- Sets the fan speed of a laptop cooling pad; turned with two fingers, by feel, at the back of the pad.
- Shaft: ∅6 mm, 4.5 mm over its flat. It stands 7.8 mm out of the rear wall, and the flat runs along the last 7.5 mm.
- Turn: 270°. The shaft's own stops end it.
- An overhang passes 8.4 mm above the shaft's axis, and the pad's outline lies 12 mm out from the wall. The knob must clear the overhang, stay inside the outline and not rub on the wall.
- It goes on by hand, without tools, and must not pull off in use.
- Indoor use; 60,000 a year.

At 14 mm across, the knob fills most of the height under the overhang and still leaves 1.4 mm. It is 9 mm long and starts 0.8 mm from the wall, so it ends about 2 mm inside the outline. Twelve flutes give the fingers a hold that they can feel.

It is injection-moulded in ABS, parted at the hidden end, where a core pin forms the flatted bore. The bore is 7 mm deep. Its first 2.5 mm is 0.4 mm wide of the shaft as a lead-in, and the remaining 4.5 mm, the land, is 0.1 mm wide of it and holds the knob on with three crush ribs. The flat carries the turning force, after a slip of about 1° either way.

With a land 0.1 mm tight all round, the knob would not go on by hand. 0.1 mm on ∅6 mm stretches the thick ABS by 1.7%, which grips the shaft with some 14 MPa; over the 55 mm² of the round part, at a friction of 0.25, that takes nearly 200 N, and a thumb gives about 50 N with ease. So only the ribs grip the shaft. They run along the land's 4.5 mm, one on the flat and two on the round part, each pointed, 0.2 mm wide at the root and 0.1 mm high. Only the outer 0.05 mm of each rib is squeezed, to a face about 0.1 mm wide: at ABS's yield of about 45 MPa the ribs take 3 × 0.1 × 4.5 × 45 × 0.25 ≈ 15 N, and at three times the yield, about the most that hemmed-in plastic resists, 46 N. The hold after the ribs have crept is still to be tested.

Beside the flat the plastic would be over 5 mm thick. A slot 1.6 mm wide cores it out, which limits sinking and leaves about 1.5 mm next to the shaft.

The model, in OpenSCAD:

```openscad
// Speed knob.

$fn = 96;

DRAFT = 1;
SHAFT_D = 6;
SHAFT_FLAT = 4.5;
FLAT_L = 7;
KNOB_D = 14;

KNOB_H = FLAT_L + 2;
KNOB_TOP_R = KNOB_D / 2 - 0.5;
KNOB_FILLET = 0.8;
FLUTE_R1 = 0.8;
FLUTE_R2 = 1.3;
SLOT_L = 5;
SLOT_W = 1.6;
LEAD_L = 2.5;
eps = 0.01;

// The section of a 6 mm potentiometer shaft, 4.5 over its flat.
module flatted(tight = 0) {
    difference() {
        circle(d = SHAFT_D - tight);
        translate([0, SHAFT_FLAT - tight / 2])
            square(SHAFT_D, center = true);
    }
}

// fluted; its bore leads in to a land that is 0.1 wide of the shaft and grips it with ribs
module knob() {
    lean = atan((KNOB_D / 2 - KNOB_TOP_R) / KNOB_H);
    fillet_z = KNOB_H - KNOB_FILLET;
    fillet_x = KNOB_D / 2 - fillet_z * tan(lean) - KNOB_FILLET / cos(lean);
    steps = 24;

    rotate_extrude()
        polygon(concat(
            [[0, 0], [KNOB_D / 2, 0]],
            [for (i = [0 : steps])
                let (a = lean + (90 - lean) * i / steps)
                [fillet_x + KNOB_FILLET * cos(a), fillet_z + KNOB_FILLET * sin(a)]],
            [[0, KNOB_H]]
        ));
}

module flute() {
    widen = eps * (FLUTE_R2 - FLUTE_R1) / KNOB_H;
    translate([0, 0, -eps])
        cylinder(h = KNOB_H + 2 * eps, r1 = FLUTE_R1 - widen, r2 = FLUTE_R2 + widen);
}

module flutes() {
    for (i = [0 : 11])
        rotate(15 + i * 30)
            translate([KNOB_D / 2, 0, 0])
                flute();
}

module slot() {
    depth = FLAT_L - 1;
    translate([0, SHAFT_D / 2 + 0.8, -eps])
        hull()
            for (side = [-1, 1])
                translate([side * (SLOT_L - SLOT_W) / 2, 0, 0])
                    cylinder(
                        h = depth + eps,
                        r1 = SLOT_W / 2 + eps * tan(DRAFT),
                        r2 = SLOT_W / 2 - depth * tan(DRAFT)
                    );
}

// three pointed crush ribs, one on the flat and two on the round part, each 0.05 into the shaft
module rib() {
    polygon([[0, 0], [0.2, 0.2], [-0.2, 0.2]]);
}

module land() {
    translate([0, 0, -eps])
        linear_extrude(FLAT_L + eps)
            difference() {
                flatted(-0.1);
                for (r = [[0, SHAFT_FLAT - SHAFT_D / 2], [120, SHAFT_D / 2], [240, SHAFT_D / 2]])
                    rotate(r[0])
                        translate([0, r[1] - 0.05])
                            rib();
            }
}

difference() {
    knob();
    flutes();
    land();
    translate([0, 0, -eps])
        linear_extrude(LEAD_L + eps)
            flatted(-0.4);
    slot();
}
```
